Holds the idler of a toothed belt on the inside of an upright side plate, and lets the belt be tightened. Datum: the plate's face and the belt's mid-height.

- The idler's axis is upright, 15.3 mm from the plate, and must shift at least 1.5 mm either way, square to the plate.
- The idler turns on an M5 screw. Its stack, with a 10 mm washer at the bottom, ends 7.5 mm below the belt's middle; a washer and nut close it from below.
- The plate has two M4 threads, 19 mm apart, 28.5 mm below the belt's middle.
- The plate is flat for 66 mm of width here; the machine's floor lies 40.5 mm below the belt's middle.
- A carriage that runs along the belt comes to 30 mm from the plate at the bracket's height, where it meets a buffer.
- The belt pulls the idler away from the plate with up to 100 N.
- 150 needed a year.

An upright screw beside an upright plate asks for an angle, and standard 30 x 30 x 4 mm aluminium angle is close enough to need only sawing, trimming and piercing. The piece is 28 mm wide, with the flat leg cut to 26 mm and the upright one to 28 mm. The flat leg so ends 4 mm short of the carriage, which would touch an uncut one.

The flat leg's top lies under the idler's washer. A slot 9.5 x 5.5 mm gives the M5 screw 2 mm of shift to each side, and its ends stay inside the leg.

The upright leg hangs down to the plate's threads, with two 4.5 mm holes 21 mm below the top. There the belt has its longest lever, 28.5 mm, and the holes leave 19 mm of width: 100 x 28.5 / (19 x 4² / 6) = 56 MPa, about a fifth of the alloy's yield. The leg ends 5 mm above the floor.

The model, in CadQuery:

```python
"""Idler bracket. A length of angle; the slot lets the belt be tensioned.

The origin lies on the plate's face, in the middle of the width, at the flat leg's top: 7.5 mm below the belt's middle. y points away from the plate.
"""

import cadquery as cq

SIDES = (-1, 1)
HEAD_W = 264
SIDE_T = 10
SIDE_Y = HEAD_W / 2 - SIDE_T
X_BELT_SPAN = 200
X_MOTOR_Y = 93.3
X_IDLER_Y = X_MOTOR_Y - X_BELT_SPAN
BRACKET_W, BRACKET_L, BRACKET_H, BRACKET_T, BRACKET_SCREWS = 28, 26, 28, 4, 19
TENSION_SLOT = (9.5, 5.5)
CLEAR = {3: 3.4, 4: 4.5, 5: 5.5, 6: 6.6, 8: 9}

BRACKET_HOLES = [(side * BRACKET_SCREWS / 2, 7 - BRACKET_H) for side in SIDES]


def bracket_slot():
    return (
        cq.Workplane("XY")
        .center(0, X_IDLER_Y + SIDE_Y)
        .slot2D(*TENSION_SLOT, angle=90)
        .extrude(-BRACKET_T)
    )


angle = (
    cq.Workplane("YZ")
    .polyline([
        (0, 0),
        (BRACKET_L, 0),
        (BRACKET_L, -BRACKET_T),
        (BRACKET_T, -BRACKET_T),
        (BRACKET_T, -BRACKET_H),
        (0, -BRACKET_H),
    ])
    .close()
    .extrude(BRACKET_W / 2, both=True)
)
screw_holes = cq.Workplane("XZ").pushPoints(BRACKET_HOLES).circle(CLEAR[4] / 2).extrude(-BRACKET_T)

result = angle.cut(bracket_slot()).cut(screw_holes)
```
